- Closes the back of a door latch: keeps the sliding bolt and its spring in, and keeps the top of the plastic housing from coming out through the front of the door.
- Datum: latch centre, on the door's front face.
- Door: 2.5 mm steel; the cut-out for the housing ends 42.4 mm above centre.
- Housing: 26 mm wide. Two bosses for 3.5 mm tapping screws, 29 mm above centre and 8.8 mm each side, end 23.9 mm behind the face.
- Bolt: slides 7.5 mm down. Its body ends 23.7 mm behind the face. Its nose, 10 mm wide, stands further back, starting 42 mm above centre at rest.
- Spring: from 2 mm below centre upward.
- A fixed catch on the frame begins 46.5 mm above centre; a lock's tab swings up to 9 mm below.
- The bolt presses rearward with about 140 N when the door is pulled.
- 6,000 a year. Removable with a screwdriver.

A flat cover with one bent leg does both jobs. It is 2 mm DC01 from a progressive die, zinc plated because the bolt slides on it.

The cover lies on the bosses, 0.2 mm behind the bolt, and is as wide as the housing, 26 mm. It runs from 7 mm below centre, so it covers the spring and stays short of the lock's tab. Two 4 mm holes take the screws.

At the top it bends forward and ends at the door's back. The leg stands between 43 and 45 mm above centre: past the cut-out, so it bears on steel, and 1.5 mm below the fixed catch. With the housing's flange in front of the door and this leg behind, the top cannot come out.

The bolt's nose has to travel through cover and leg, so both are forked by an 11 mm slot, 0.5 mm clear each side. The slot starts 34 mm above centre, 0.5 mm below the nose when fully drawn. Two prongs 7.5 mm wide remain.

CAD program (OpenSCAD, mm):

```openscad
// Latch retainer. Covers the bolt; its forked leg stands behind the door and keeps the housing's top in. The lock nut clamps the housing's foot.
// Origin: latch centre, on the door's front face. x runs up the door, y rearward, z across.
// The values above RETAINER_PATH are taken on the door's face instead: Y is up the door, BOSSES are [across, up], and depths behind the face are negative.

$fn = 96;

SHEET = 2.5;  // about 12 gauge
BEND_R = 2;  // inside every bend
POCKET_W = 22;
WALL = 2;
FLOOR = -13.5;
PLAY = 0.2;
BODY_W = POCKET_W + 2 * WALL;
BODY_BACK = FLOOR - WALL;
BOLT_Y = [-8, 51.5];
BOLT_T = 8;
BOLT_WALL = 3;
STROKE = 7.5;
NOSE_W = 10;
NOSE_T = 15;
NOSE_LAND = 1;
RAMP_ANGLE = 25;
BOSSES = [[-8.8, 29], [8.8, 29]];
SCREW_HOLE = 4;
RETAINER_Y = [-7, 44];
NOSE_ROOM = 0.5;
FITTING_T = 2;  // the retainer's sheet
BOLT_FRONT = BODY_BACK - PLAY;
BOLT_BACK = BOLT_FRONT - BOLT_T;
RAIL_BACK = BOLT_BACK - PLAY;
RAMP_Y = BOLT_Y[1] - (NOSE_T - NOSE_LAND) * tan(RAMP_ANGLE);
FORK_W = NOSE_W + 2 * NOSE_ROOM;
FORK_Y = RAMP_Y - BOLT_WALL - STROKE - NOSE_ROOM;
RETAINER_PATH = [
    [RETAINER_Y[0], FITTING_T / 2 - RAIL_BACK],
    [RETAINER_Y[1], FITTING_T / 2 - RAIL_BACK],
    [RETAINER_Y[1], SHEET]
];

function span(size, middle = 0) = [middle - size / 2, middle + size / 2];

function arc(centre, r, start, end, steps = $fn / 4) =
    [for (i = [0:steps])
        let (a = start + (end - start) * i / steps)
        centre + r * [cos(a), sin(a)]];

// A rectangle between two x and two y.
module patch(xs, ys, radius = 0) {
    offset(r = radius) offset(delta = -radius)
        translate([xs[0], ys[0]])
            square([xs[1] - xs[0], ys[1] - ys[0]]);
}

// A sheet bent along a path that runs towards +x, then turns down.
module bent_section(path, thickness) {
    half = thickness / 2;
    centre = path[1] - (BEND_R + half) * [1, 1];
    polygon(concat(
        [path[0] + [0, half]],
        arc(centre, BEND_R + thickness, 90, 0),
        [path[2] + [half, 0], path[2] - [half, 0]],
        arc(centre, BEND_R, 0, 90),
        [path[0] - [0, half]]
    ));
}

module retainer() {
    difference() {
        linear_extrude(BODY_W, center = true)
            bent_section(RETAINER_PATH, FITTING_T);

        // screw holes and fork
        translate([0, -2 * RAIL_BACK, 0])
            rotate([90, 0, 0])
                linear_extrude(-2 * RAIL_BACK) {
                    for (p = BOSSES)
                        translate([p[1], -p[0]])
                            circle(SCREW_HOLE / 2);
                    patch([FORK_Y, BOLT_Y[1]], span(FORK_W), FITTING_T / 2);
                }
    }
}

retainer();
```
